A toothed belt, 15 mm wide, must not wander off its wheels. Please design the side disc that keeps it there. Each of a robot's three axes has two wheels, and each wheel has a disc on both sides: 12 a machine, 7,200 a year.

All diameters are about the wheel's axis:
- Each wheel has 20 teeth, 18.34 over the tips and 15.94 at the roots.
- At both ends of the teeth there is a seat of 15.5 diameter, 0.5 long. Its rim is peened over the disc to 16.5 diameter.
- The belt's back runs at 20.84 diameter.
- At assembly the wheel goes, discs on, through a 24 mm hole in the housing.

The belt only brushes the disc, at up to 500 turns a minute, indoors and without oil.

The disc has to stand above the belt's back at 20.84 and pass a 24 mm hole. An outside diameter of 22 gives 0.58 of guidance above the belt and leaves 1 all round in the hole.

The bore is 15.7. It slips over the 15.5 seat, yet is smaller than the tooth roots at 15.94, so the disc rests on the ends of the teeth all round. The peened rim covers the bore's edge by 0.4.

The thickness of 0.5 equals the length of the seat, so peening clamps the disc without play. Stainless 304 sheet needs no plating that the belt could rub off. A plain ring of this thickness is laser-cut, and then tumbled, because a sharp edge would fray the belt.

The model, in build123d:

```python
"""Pulley flange."""

from build123d import *

UP = (0, 0, 1)
FLANGE_D = 22
FLANGE_T = 0.5
SPIGOT_D = 15.5


def aim(point, way):
    """A place at point, with its z along way."""
    return Plane(Vector(*point), z_dir=way).location


def pegs(points, way, d, length, mode=Mode.ADD):
    with Locations(*[aim(p, way) for p in points]):
        Cylinder(d / 2, length, align=(Align.CENTER, Align.CENTER, Align.MIN), mode=mode)


def holes(points, way, d, depth):
    pegs(points, way, d, depth, Mode.SUBTRACT)


bore = SPIGOT_D + 0.2
d = FLANGE_D
high = FLANGE_T
start = 0

with BuildPart() as ring:
    pegs([(0, 0, start)], UP, d, high)
    if bore:
        holes([(0, 0, start)], UP, bore, high)

result = ring.part
```
